Bearing housing between a motor arm and a robot's drive wheel. Datum: mounting face, z outward along the axle.

- Arm: four M5 screws from behind on a 60 circle at 45 degrees; on that circle a round 4 mm pin at 0 and a diamond pin of 3.94 mm at 180, both standing out 4.
- Gearhead screws: four heads at the mounting face, 4 high, reaching 19.5 from the axis.
- Coupling: 25 mm diameter, z 4.5 to 34.5. It must stay dry under a mop.
- Axle: 15 mm, in two 6002 bearings with seals on both sides (32 x 9) with a 5 mm spacer between them.
- Wheel: tyre's centre at z 60; web from z 65; free inside to 110 mm diameter.
- Rubber stop at z 22, its face 36 above the axis; it must be met after 10 mm of rise.
- Load: 136 N at the tyre.
- 600 a year.

Everything sits on one axis, so the housing is turned from 6061-T6 bar. Aluminium is light on a sprung arm and needs no paint against mop water.

The chamber is 42 mm in bore, which clears the gearhead's screw heads by 1.5 mm, and 33 mm deep. A 28 mm shoulder follows, then a 32 H7 seat from z 37. The bearings end at z 60, where a groove takes a circlip. This puts the outer bearing's middle 4.5 mm from the tyre's centre, and it carries 136 x 18.5 / 14 = 180 N.

The body is 52 mm in diameter at the rubber stop, since 36 - 26 leaves the 10 mm of rise. It narrows to a 44 mm nose and ends at z 64, 1 mm short of the wheel's web.

The flange is 72 x 8, tapped M5, with two blind pin holes reamed 4.5 mm deep so that the pins don't bottom.

CAD program (OpenSCAD, mm):

```openscad
// Bell.

$fn = 96;
eps = 0.01;

BEARING_D = 32;
BEARING_W = 9;
SPACER_L = 5;
BELL_FLANGE = 72;
BELL_FLANGE_T = 8;
BELL_D = 52;
BELL_NOSE = 44;
BELL_BORE = 42;
BELL_PCD = 60;
BELL_SHOULDER = 28;
CORNERS = [45, 135, 225, 315];
DOWEL_ANGLES = [0, 180];
// from the bell's flange: first bearing, end of the coupling's room, cone
SEAT_Z = 37;
CHAMBER_L = 33;
BELL_NECK = [34, 42];
CLIP_Z = SEAT_Z + 2 * BEARING_W + SPACER_L;
// DIN 472
CLIP_GROOVE = 33.7;
CLIP_SLOT = 1.3;
BELL_L = 64;
DOWEL_D = 4;
// the bell's blind holes: reamed depth, the drill and its depth, its point
DOWEL_BORE = 4.5;
DOWEL_DRILL = [3.8, 5];
DOWEL_POINT = 6.1;

module on_circle(d, angles) {
    for (a = angles)
        rotate([0, 0, a]) translate([d / 2, 0, 0]) children();
}

// A round piece, from the (diameter, z) corners of its half section.
module turned(profile) {
    rotate_extrude() polygon([for (p = profile) [p[0] / 2, p[1]]]);
}

bell_outside = [
    [BELL_FLANGE - 1, 0],
    [BELL_FLANGE, 0.5],
    [BELL_FLANGE, BELL_FLANGE_T - 0.5],
    [BELL_FLANGE - 1, BELL_FLANGE_T],
    [BELL_D, BELL_FLANGE_T],
    [BELL_D, BELL_NECK[0]],
    [BELL_NOSE, BELL_NECK[1]],
    [BELL_NOSE, BELL_L - 1],
    [BELL_NOSE - 2, BELL_L]
];

// 32 H7 for two 6002 bearings.
bell_seat = [
    [BEARING_D + 1.6, BELL_L],
    [BEARING_D, BELL_L - 0.8],
    [BEARING_D, SEAT_Z],
    [BELL_SHOULDER, SEAT_Z]
];

bell_chamber = [
    [BELL_SHOULDER, CHAMBER_L],
    [BELL_BORE, CHAMBER_L],
    [BELL_BORE, 1],
    [BELL_BORE + 2, 0]
];

module pin_hole() {
    turned([
        [0, -eps],
        [DOWEL_D, -eps],
        [DOWEL_D, DOWEL_BORE],
        [DOWEL_DRILL[0], DOWEL_BORE],
        DOWEL_DRILL,
        [0, DOWEL_POINT]
    ]);
}

module bell() {
    difference() {
        turned(concat(bell_outside, bell_seat, bell_chamber));
        translate([0, 0, CLIP_Z]) cylinder(d = CLIP_GROOVE, h = CLIP_SLOT);
        on_circle(BELL_PCD, CORNERS)
            translate([0, 0, -eps]) cylinder(d = 5, h = BELL_FLANGE_T + 2 * eps);
        on_circle(BELL_PCD, DOWEL_ANGLES) pin_hole();
    }
}

bell();
```
